This is the middle of the clamping face of a star-shaped turning table for 5 t of work: one a machine, 20 a year.

From the turning axis, four arms lie at right angles. Each has two top plates, 296 wide and 25 thick when finished, centred 230 either side of the arm's middle. They're welded to your part at 625 from the axis. Each has a slot 22 wide along its middle, which must run on into your part. A frame below holds the slots' undercut, 38 wide.

M20 T-nuts, 35 across, must drop in near the middle. Below lie 18 M20 screws on a 900 circle, the first 10° from an arm; their heads are 30 across, and they go in and out from above.

The face must be flat after welding. It sees spatter and bears the welding current, so it stays bare.

The arms' roots fix a square of 1,250. I plasma-cut it from 30 mm S355, weld on the arms, relieve the stress, and only then face it to 25 and mill the slots. Faced before welding, it would not stay flat, and the slots would not line up with those of the arms.

Each of the eight slots starts in a round entry. On two opposite arms this is 55 across, centred 362 out, which passes a T-nut with room to turn it.

On the other two arms, four of the ring's screws lie almost under the slots. There the entries are 80 across, at 368, so that screw and T-nut share one hole. The remaining fourteen screws have holes of 34, enough for their 30 heads.

The slots cut right through the plate, since the undercut lies in the frame below.

CAD program (FreeCAD, mm):

```python
"""Table hub."""

import math

import FreeCAD as App
import Part
from FreeCAD import Vector

RING_BOLTS = 18
OUTER_PCD = 900
BOLT_START = 10  # the first table screw, from the arm
HUB = 1250
PRONG_Y = 230
TOP_T = 25
SLOT_W = 22
ENTRY_D = 55
ENTRY_IN = 362
WIDE_ENTRY_D, WIDE_ENTRY = 80, 368  # also lets a ring screw through
ACCESS_D = 34


def polar(radius, angle, centre=(0, 0)):
    return centre[0] + radius * math.cos(math.radians(angle)), centre[1] + radius * math.sin(math.radians(angle))


def circle_of(pcd, count, start=0):
    return [polar(pcd / 2, start + 360 * k / count) for k in range(count)]


SIDES = (-1, 1)
RING_SCREWS = circle_of(OUTER_PCD, RING_BOLTS, BOLT_START)
ACCESS_HOLES = [(x, y) for x, y in RING_SCREWS if abs(abs(y) - PRONG_Y) > SLOT_W]


def slot_entries():
    """For each slot in the hub: its arm's angle, its offset, and its entry hole's place and size."""
    return [(arm, s * PRONG_Y, *((ENTRY_IN, ENTRY_D) if arm % 180 else (WIDE_ENTRY, WIDE_ENTRY_D))) for arm in range(0, 360, 90) for s in SIDES]


def hub_slots(width):
    slots = []
    for arm, y, x, d in slot_entries():
        entry = Part.makeCylinder(d / 2, TOP_T, Vector(x, y, 0))
        slot = Part.makeBox(HUB / 2, width, TOP_T, Vector(x, y - width / 2, 0))
        slots.append(entry.fuse(slot).rotated(Vector(0, 0, 0), Vector(0, 0, 1), arm))
    return slots


hub = Part.makeBox(HUB, HUB, TOP_T, Vector(-HUB / 2, -HUB / 2, 0))
hub = hub.cut(hub_slots(SLOT_W))
hub = hub.cut([Part.makeCylinder(ACCESS_D / 2, TOP_T, Vector(x, y, 0)) for x, y in ACCESS_HOLES])

result = hub.removeSplitter()
Part.show(result)
```
